Slush must stay out of the main switchgear of a 24 V snow plow robot, to IP65. The box stands on the rear deck between a motor controller, 40 mm high, and a rear panel, whose window for the controls and the aerial is 264 mm wide and reaches from 76 to 150 mm above the deck; the gap is 79 mm, and the cover is about 190 mm above the deck. Three devices stand in a row inside, each on an 80 mm long foot with two M5 screws 64 mm apart, at 95 mm pitch; the tallest is 60 mm. The deck's tapped holes for them lie in a line 35 mm behind the controller. Through the back go four 22 mm controls at 70 mm pitch, 123 mm above the deck, the deepest reaching 46 mm in from the outer face, and an M12 aerial. Through the front go an M32 conduit gland, 93 mm up in the middle, and five M16 cable glands. The lid seals on 3 mm foam that should be squeezed by a third. Fifty a year, with no money for a mould.

Eleven openings in two walls, at 50 boxes a year and without a mould, point to printing. The box is sintered from PA12 powder with every hole in place, so nothing needs drilling.

The three feet span 270 mm, which sets the inside length at 278 mm. Outside it measures 286 × 76 × 153 mm, with 4 mm walls and a 3 mm floor. The 76 mm depth fits the 79 mm gap, and leaves 26 mm between the deepest control and the front wall for cable lugs.

The M16 glands sit at least 56 mm up, above the controller. The devices' own M5 screws pass through the floor and hold the box to the deck; they are set in sealant.

Six bosses along the rim take melted-in M4 inserts. Each rises 2 mm above the rim, so the lid stops there and the 3 mm foam is squeezed by exactly a third. The IP65 seal is still to be tested.

CAD program (CadQuery, mm):

```python
"""Switch box. Keeps slush from the switchgear and from the contacts of the controls in its back. The switchgear's screws, set with sealant, hold it on the deck."""

import cadquery as cq

PLATE = 5
CLEAR = {3: 3.4, 4: 4.5, 5: 5.5, 6: 6.6, 8: 9, 10: 11}  # clearance holes, by thread
TUB_TOP = 322
DECK_Z, DECK_THREAD = TUB_TOP + PLATE, 5
CONTACTOR_AT, FUSE_AT, POST_AT, SWITCHGEAR_HOLES = (-95, 525), (0, 525), (95, 525), 64
PANEL_Z, PANEL_HOLE = 450, 22.3
STOP_X, METER_X, CHARGE_X, ISOLATOR_X = -105, -35, 35, 105
BOX_WALL = 4
BOX_FLOOR = 3
GASKET_SET = 2
LID_STOP_D = 8
SWITCH_BOX, SWITCH_BOX_Y, SWITCH_LID_SCREWS = (286, 76, 153), 530, [(x, y) for x in (-135, 0, 135) for y in (-30, 30)]
SWITCH_FRONT = SWITCH_BOX_Y - SWITCH_BOX[1] / 2
SWITCH_BACK = SWITCH_BOX_Y + SWITCH_BOX[1] / 2
POWER_GLANDS = [(117, 450), (95, 415), (-42, 385), (42, 385), (124, 383)]  # (x, z): the battery's plus and minus; the rear controller's plus, minus and serial link
LOOM_Z = 420
SIDES = (-1, 1)

CONTROLS = [(x, PANEL_Z) for x in (STOP_X, METER_X, CHARGE_X, ISOLATOR_X)]
SWITCHGEAR_SCREWS = [(x + s * SWITCHGEAR_HOLES / 2, y) for x, y in (CONTACTOR_AT, POST_AT, FUSE_AT) for s in SIDES]

length, width, high = SWITCH_BOX
cavity = (
    cq.Workplane("XY", origin=(0, 0, BOX_FLOOR))
    .rect(length - 2 * BOX_WALL, width - 2 * BOX_WALL)
    .extrude(high - BOX_FLOOR)
    .edges("|Z")
    .fillet(3)
)
box = (
    cq.Workplane("XY")
    .rect(length, width)
    .extrude(high)
    .edges("|Z")
    .fillet(8)
    .cut(cavity)
)

# lid screws
bosses = cq.Workplane("XY", origin=(0, 0, high)).pushPoints(SWITCH_LID_SCREWS).circle(7).extrude(-16)
stops = cq.Workplane("XY", origin=(0, 0, high)).pushPoints(SWITCH_LID_SCREWS).circle(LID_STOP_D / 2).extrude(GASKET_SET)
inserts = cq.Workplane("XY", origin=(0, 0, high + GASKET_SET)).pushPoints(SWITCH_LID_SCREWS).circle(5 / 2).extrude(-12)  # M4 insert
box = box.union(bosses).union(stops).cut(inserts)

# switchgear screws, through the floor
box = box.cut(
    cq.Workplane("XY", origin=(0, -SWITCH_BOX_Y, 0))
    .pushPoints(SWITCHGEAR_SCREWS)
    .circle(CLEAR[DECK_THREAD] / 2)
    .extrude(BOX_FLOOR)
)

# controls and aerial in the back, glands in the front
for d, face_y, depth, seats in (
    (PANEL_HOLE, SWITCH_BACK, BOX_WALL, CONTROLS),
    (12.3, SWITCH_BACK, BOX_WALL, [(0, LOOM_Z)]),
    (16.3, SWITCH_FRONT, -BOX_WALL, POWER_GLANDS),
    (32.3, SWITCH_FRONT, -BOX_WALL, [(0, LOOM_Z)]),
):
    box = box.cut(
        cq.Workplane("XZ", origin=(0, face_y - SWITCH_BOX_Y, -DECK_Z))
        .pushPoints(seats)
        .circle(d / 2)
        .extrude(depth)
    )

result = box
```
